A spraying drone is refilled many times a day through a small port in its tank lid. This cap closes the port between fills.

- Port: a round hole of 52 mm in a lip 3.5 mm thick. Below the lip the bore widens to 61 mm.
- The lip's top is flat and eight-sided, 66 mm across its flats.
- Keeps liquid in when the tank sloshes and keeps dust and rain out. The tank is vented elsewhere, so there is no lasting pressure.
- Opened and shut with one gloved hand, without tools.
- Easy to spot when it has been left off.
- Touches pesticide and liquid fertiliser, and stands in the sun.
- 20,000 a year.

One soft part can be plug, seal and catch at once, so I mould the cap in TPE, in orange so that it is noticed.

The plug is 53 mm across, 1 mm over the hole, and seals by its own squeeze along the lip. Below the lip a bead of 53.8 mm snaps into the wider bore and resists sloshing. Under the bead the plug tapers, so it finds the hole without aiming.

The plug is hollow from below, with walls and roof about 3 mm thick, so that it gives way under a thumb. A rim of 65 mm covers nearly all of the lip's top and sheds rain, and a groove between rim and plug lets both flex.

A tab 3.5 mm thick reaches 50 mm from the centre, well past the lip, where a gloved finger gets under it and peels the bead out from one side.

CAD program (build123d, mm):

```python
"""Filler cap. A soft plug with a pull tab toward -y, whose bead snaps under the port's lip; z = 0 lies on the lid."""

from build123d import *

PORT_D = 52


def level(z, way=1):
    """A sketch plane at that height; way = -1 faces down, with x kept and y reversed."""
    return Plane((0, 0, z), x_dir=(1, 0, 0), z_dir=(0, 0, way))


def outline(points, radius=0):
    """A polygon as a face in XY; a third number on a point rounds that corner by itself."""
    clockwise = sum(a[0] * b[1] - a[1] * b[0] for a, b in zip(points, [*points[1:], points[0]])) < 0
    face = Face(Wire.make_polygon([(p[0], p[1], 0) for p in points[::-1 if clockwise else 1]]))
    for p in points:
        if r := p[2] if len(p) > 2 else radius:
            face = face.fillet_2d(r, [face.vertices().sort_by_distance((p[0], p[1], 0))[0]])
    return face if face.normal_at().Z > 0 else -face


def pad(face, plane, height, draft=0, mode=Mode.ADD):
    """Extrudes an outline from a plane, with draft."""
    return extrude(plane.location * face, height, dir=plane.z_dir, taper=draft, mode=mode)


def turned(profile, at=Plane.XY, mode=Mode.ADD):
    """Revolves an outline of (radius, z) about the z axis of a plane."""
    return revolve(at.location * Plane.XZ.location * outline(profile), Axis(at.origin, at.z_dir), mode=mode)


r = PORT_D / 2 + 0.5
with BuildPart() as cap:
    turned([(0, 10), (27, 10), (32, 7), (32.5, 0), (29.9, 0), (29, 6), (r + 0.4, 6.8), (r, 0), (r, -3), (r + 0.4, -4.2), (r - 1.2, -8), (r - 3, -8), (r - 3.3, 7), (0, 7)])
    pad(outline([(-7, -50, 5), (7, -50, 5), (12, -29), (0, -31), (-12, -29)]), level(0), 3.5, 3)

result = cap.part
```
